- 2.88 million a year, 288 in each servo motor's rotor core. Our dies release one piece a stroke.
- Carries surface magnets and passes their torque, 100 N m at peak, to the shaft. Top speed 4000 rpm.
- Datum: shaft axis; mm.
- Shaft seat 42.04 across, with 8 mm keys in one line, their tops 24 from the axis.
- Eight magnets round the core: flat base 27 wide, 5 thick at the middle, crown at radius 49.5.
- The magnets of the core's front and rear halves must stand 7.5° apart, to cancel cogging.
- The flux in the core is nearly steady. The rotor should be light.

Steady flux causes little loss, so a 0.5 mm sheet of M400-50A is enough and needs fewer strokes than a thinner one.

Eight flats at radius 44.5 put the magnets' crowns at 49.5. Each flat is 27.2 wide and sunk about 0.5 at its edges, so low shoulders place the magnet before the glue sets. The flats are turned 3.75° from the keyway. Turned over, the same sheet gives −3.75°, so one die makes both halves and their 7.5° step.

The bore of 41.98 is 0.06 tight on the shaft and drives by friction, with the keys as a second path. Eight windows between radii 27 and 39.5 take out mass. Their 5 mm spokes stand between the poles, where the rim carries the most flux.

CAD program (CadQuery, mm):

```python
"""Rotor lamination. Its keyway stands half the skew off a pole, so that the sheets of the rear half are turned over"""

import cadquery as cq

ROTOR_SHEET = 0.5
POLES = 8
SKEW = 7.5
ROTOR_AT, ROTOR_L = 84, 144
ROTOR_FLAT, ROTOR_RIB_R, ROTOR_BORE = 44.5, 47, 42
WINDOW_IN, WINDOW_OUT, SPOKE_W = 27, 39.5, 5
MAGNET_W = 27
SHRINK_FIT = 0.04
CORE_FIT = 0.06  # with this, the widest punched bore still drives by friction
CORE_BORE = ROTOR_BORE + SHRINK_FIT - CORE_FIT
KEY_H = 7
ROTOR_KEYS = [(8, 70, ROTOR_AT + quarter * ROTOR_L / 4, 17) for quarter in (1, 3)]  # one under each half of the core

window = (
    cq.Workplane("XY")
    .circle(WINDOW_OUT)
    .circle(WINDOW_IN)
    .extrude(ROTOR_SHEET)
    .polarArray((WINDOW_IN + WINDOW_OUT) / 2, 0, 360, POLES)
    .rect(2 * (WINDOW_OUT - WINDOW_IN), SPOKE_W)
    .cutBlind(ROTOR_SHEET)
    .edges("|Z")
    .fillet(3)
    .rotate((0, 0, 0), (0, 0, 1), 180 / POLES + SKEW / 2)
)
keyway = (
    cq.Workplane("XY")
    .box(ROTOR_KEYS[0][0] + 0.04, ROTOR_KEYS[0][3] + KEY_H + 0.3, ROTOR_SHEET, centered=(True, False, False))
    .edges("|Z")
    .fillet(0.4)
)
lamination = (
    cq.Workplane("XY")
    .circle(ROTOR_RIB_R)
    .circle(CORE_BORE / 2)
    .extrude(ROTOR_SHEET)
    .polarArray(ROTOR_FLAT + 5, SKEW / 2, 360, POLES)
    .rect(10, MAGNET_W + 0.2)
    .cutBlind(ROTOR_SHEET)
    .cut(window)
    .cut(keyway)
)

result = lamination
```
